Two air cylinders hang side by side from one pin, each pushing or pulling with up to 2.4 kN and rocking by about 5 degrees. From the middle of the pin, each cylinder's fork reaches from 30 to 94 mm, with a 21 mm slot for a fixed lug 20 mm thick centred at 62 mm. All bores are 20 mm. The pin has to come out sideways for service, and nothing may stand far out past the forks. Forty a year are wanted, for a dry workshop.

One pin through both forks needs one head and one end fastening, and it keeps the two cylinders in line. The grip is 2 × 94 = 188 mm, and I make the shank 188.4 so that the end washer never clamps the forks.

The load is small. Taking half of 2.4 kN over about 16 mm from ear to lug gives 19 Nm, or 24 MPa in a 20 mm pin. Strength would allow mild steel. I still turn it from heat-treated 42CrMo4, because the harder surface stands up better to the constant small rocking.

The shank is 19.95 mm, a sliding fit. The head is 26 mm across and only 3 mm high. The other end has an M8 hole, 18 mm deep, for a screw and washer, so the pin is drawn out from the head's side. The screw goes in with thread lock, because the rocking fork rubs on its washer. A fully round head would give nothing to hold, and the pin would turn with the screw's key, so the head has two flats, 22 mm across, for a spanner. They still leave 1 mm of head outside the 20 mm bore. Zinc plating keeps it from rusting in.

The model, in CadQuery:

```python
"""Clevis pin. The underside of its head is z = 0 and the shank points to -z, so the middle between the two forks lies at z = -94."""

import cadquery as cq

LEAD_IN = 1
WELD_PLAY = 0.4
PIN_PLAY = 0.05
TILT_RAM_EAR_W = 64  # a tie-rod cylinder with the narrow fork cast on its cover, not an ISO 15552 clevis
TILT_RAM_PIN = 20
PIN_HEAD = 6
PIN_HEAD_T = 3
HEAD_FLATS = 22  # across, for the spanner that holds the pin while its screw is turned
PIN_SCREW_DEPTH = 18
RAM_Y = 62

CLEVIS_GRIP = 2 * RAM_Y + TILT_RAM_EAR_W
diameter = TILT_RAM_PIN
grip = CLEVIS_GRIP
end_play = WELD_PLAY

shank, head, end = (diameter - PIN_PLAY) / 2, (diameter + PIN_HEAD) / 2, -grip - end_play

part = (
    cq.Workplane("XY")
    .circle(head)
    .extrude(PIN_HEAD_T)
    .faces(">Z")
    .edges()
    .chamfer(LEAD_IN)
    .intersect(cq.Workplane("XY").rect(HEAD_FLATS, 3 * head).extrude(PIN_HEAD_T))  # flats of the head
)
part = part.union(cq.Workplane("XY").circle(shank).extrude(end))
part = part.faces("<Z").edges().chamfer(LEAD_IN)
part = part.faces("<Z").workplane(origin=(0, 0, end)).hole(8, PIN_SCREW_DEPTH)

result = part
```
